Design the frame of a small bird swing. It joins the perch to the hanger and carries beads and two bells.

Datum: the middle of the perch's axis.
- **Perch:** 13 mm round and 120 mm long, with upright 3 mm through holes at 50 mm each side. The frame must hold it up.
- **Hanger:** an eye of 3.4 mm inside, made of 2.6 mm wire, on the centre line, at most 160 mm up.
- **Beads:** 14 a side, 14 mm across, 10.7 mm long, with 3.5 mm bores and 6.5 mm flat ends. They fill the frame from perch to hanger with about 2 mm of play a side.
- **Bells:** each hangs below a perch hole on a 12 mm ring of 0.8 mm wire, facing forward, which must not escape.

Keep 75 mm clear between beads up to 80 mm above the perch, and stay within 140 mm over them. Proof load is 20 N at mid-perch, without lasting bend. Everything threads on from the ends. Indoors, splashed; low cost; 50,000 a year.

Everything threads on, so the frame is one wire whose ends are shaped last. It is 2.4 mm stainless steel, 1.4301, bent on a CNC bender with straight tails and left unplated. Zinc-plated S355 costs less, but the wire is bare next to the perch, and a bird that gnaws the zinc can be poisoned. The wire is ordered lightly drawn, with a yield of at least 355 MPa: soft 1.4301 can yield at about 200 MPa, which the proof load would pass.

The legs stand 100 mm apart and parallel through the perch. They then lean out by 6 degrees and curve over to a crown 138 mm up. That leaves 86 mm between the lowest beads. The crown's 40 mm radius bows by 0.36 mm within a bead, which the bores allow.

At 20 N, free feet would put 10 × 50 = 500 N·mm on the crown, or 368 MPa, above the yield of 355. The perch holds the feet apart, which brings it to an estimated 230 MPa, to be tested.

After threading, each tail is wrapped round a 3 mm pin into an eye 7.8 mm wide. Its flat end points at the perch's axis and carries the wood. It stops 0.47 mm from the leg, so the ring stays in.

The part in CadQuery (millimetres):

```python
"""Arch. Origin: the middle of the perch. The ends are bent into eyes after threading."""

from math import asin, atan, cos, degrees, radians, sin
import cadquery as cq

PERCH_D = 13
LEG_X = 50
ARCH_D = 2.4  # lightly drawn 1.4301 stainless, yield at least 355 MPa; never zinc plated, as birds gnaw it
KNEE_Z, KNEE_R, SPLAY, SIDE_L = 16, 20, 6, 39.5
SHOULDER_R, CROWN_R = 82, 40
EYE_Z, EYE_R = -12.5, 2.7  # a teardrop across the perch, so that its ring hangs face on; wrapped round a 3 mm pin
ARCH_CHAMFER = 0.2
SIDE_X = LEG_X + KNEE_R * (1 - cos(radians(SPLAY))) + SIDE_L * sin(radians(SPLAY))
CROWN_BEND = degrees(asin((SHOULDER_R * cos(radians(SPLAY)) - SIDE_X) / (SHOULDER_R - CROWN_R)))
EYE_BEND = 180 + 2 * degrees(atan(EYE_R / -EYE_Z))
EYE_TAIL = -EYE_Z - PERCH_D / 2
LEG_MOVES = [KNEE_Z - EYE_Z, (KNEE_R, -SPLAY), SIDE_L, (SHOULDER_R, 90 + SPLAY - CROWN_BEND), (CROWN_R, CROWN_BEND)]
EYE_MOVES = [(EYE_R, -EYE_BEND), EYE_TAIL]


def wire_line(workplane, start, heading, moves):
    """The centre line of a flat wire form."""
    path = workplane.moveTo(*start)
    x, y = start

    def step(length, angle):
        return x + length * cos(radians(angle)), y + length * sin(radians(angle))

    for move in moves:
        if isinstance(move, tuple):
            radius, bend = move
            middle = step(2 * radius * sin(radians(abs(bend) / 4)), heading + bend / 4)
            end = step(2 * radius * sin(radians(abs(bend) / 2)), heading + bend / 2)
            path = path.threePointArc(middle, end)
            heading += bend
        else:
            end = step(move, heading)
            path = path.lineTo(*end)
        x, y = end
    return path.wire()


LEG_LINE = wire_line(cq.Workplane("XZ"), (LEG_X, EYE_Z), 90, LEG_MOVES)
end_line = wire_line(cq.Workplane("YZ", origin=(LEG_X, 0, 0)), (0, EYE_Z), -90, EYE_MOVES)

leg = cq.Workplane("XY", origin=(LEG_X, 0, EYE_Z)).circle(ARCH_D / 2).sweep(LEG_LINE)
eye = (
    cq.Workplane("XY", origin=(LEG_X, 0, EYE_Z))
    .circle(ARCH_D / 2)
    .sweep(end_line)
    .faces(">Z")
    .edges()
    .chamfer(ARCH_CHAMFER)
)

result = eye.union(leg).mirror("YZ", union=True)
```
